Pull cords in a robot hand run through flexible casings. At each end of a casing a small fitting must pass the casing's thrust to a nylon wall and let the cord out without wearing it.

- Casing: 2.5 mm outside, close-wound flat steel wire with a PTFE liner.
- Cord: braided polyethylene, 0.8 mm, leaving within 13° of the axis. It shouldn't bend tighter than a 2.4 mm radius.
- Wall: 6 mm thick. From the casing's side a 4.2 mm hole goes 4 mm deep, and a 2.7 mm hole goes on through the last 2 mm. Nothing may stand out past the cord's side.
- Thrust: 86 N in normal work, 170 N at most.
- The fitting stays in the wall for good.
- 400 a year, for dry indoor use.

The cord rubs on this part at every stroke, so the mouth matters most. It is a trumpet of 2.4 mm radius that opens from a 1.2 mm bore to 2.1 mm. Its flank reaches about 36° at the rim, so a cord at 13° never touches the rim. At the bore's back end a second trumpet, also of 2.4 mm radius, opens from the bore to 1.8 mm at the socket's floor and is polished like the mouth. The casing has 0.05 mm of play to each side, so under load the cord would rub on a sharp corner there, and a corner rounded to only 0.3 mm would bend it eight times tighter than it should. The second trumpet takes 1.2 mm of the bore's 1.6 mm straight length, and its rim stays clear of the cord with any casing whose own bore is up to 1.7 mm.

Stainless steel 303 turns cleanly and doesn't rust under the cord. The nose and its trumpet are turned first, the casing's socket and the second trumpet second, and tumbling then takes the burrs off the outside. It hardly reaches the places where the cord rubs, one about 1 mm deep in a way 1.2 to 1.3 mm wide and the other behind the 5 mm deep socket, so both trumpets are polished in the lathe with diamond paste on a pointed wooden peg.

A 4 mm body and a 2.6 mm nose fill the stepped hole with 0.1 to 0.2 mm left for glue. The step between them carries the thrust: 170 N on 6.8 mm² of nylon is 25 MPa, and 13 MPa in normal work. The nose is 2 mm long and ends flush with the wall.

The socket takes the casing 5 mm deep. Round the second trumpet its floor keeps a ring 0.35 mm wide under the casing: 170 N on 2.4 mm² is 72 MPa, which the steel carries easily. The body is 6 mm long, so 2 mm of it stands out behind the wall.

CAD program (CadQuery, mm):

```python
"""Ferrule. Origin at its nose's mouth."""

import math
import cadquery as cq

GLUE_GAP = 0.1
CASING_D = 2.5  # Bowden casing of flat stainless wire, close wound and lined with PTFE
FERRULE_D = 4
FERRULE_L = 6
NOSE_D = 2.6
NOSE_L = 2
FERRULE_BORE = 1.2
TRUMPET_R, TRUMPET_D = 2.4, 2.1  # the nose's polished mouth, which each cord leaves within 13 degrees of its axis
BACK_TRUMPET_D = 1.8  # a second one of the same radius, polished too, opens to this at the socket's floor

way, mouth, nose, body, casing, end = FERRULE_BORE / 2, TRUMPET_D / 2, NOSE_D / 2, FERRULE_D / 2, (CASING_D + GLUE_GAP) / 2, -NOSE_L - FERRULE_L
throat = -math.sqrt(TRUMPET_R**2 - (TRUMPET_R + way - mouth) ** 2)
back, floor = BACK_TRUMPET_D / 2, -NOSE_L - 1
back_throat = floor + math.sqrt(TRUMPET_R**2 - (TRUMPET_R + way - back) ** 2)

ferrule = (
    cq.Workplane("XZ")
    .moveTo(mouth, 0)
    .lineTo(nose, 0)
    .lineTo(nose, -NOSE_L)
    .lineTo(body, -NOSE_L)
    .lineTo(body, end)
    .lineTo(casing, end)
    .lineTo(casing, floor)
    .lineTo(back, floor)
    .radiusArc((way, back_throat), TRUMPET_R)
    .lineTo(way, throat)
    .radiusArc((mouth, 0), TRUMPET_R)
    .close()
    .revolve(360, (0, 0, 0), (0, 1, 0))
)

result = ferrule
```
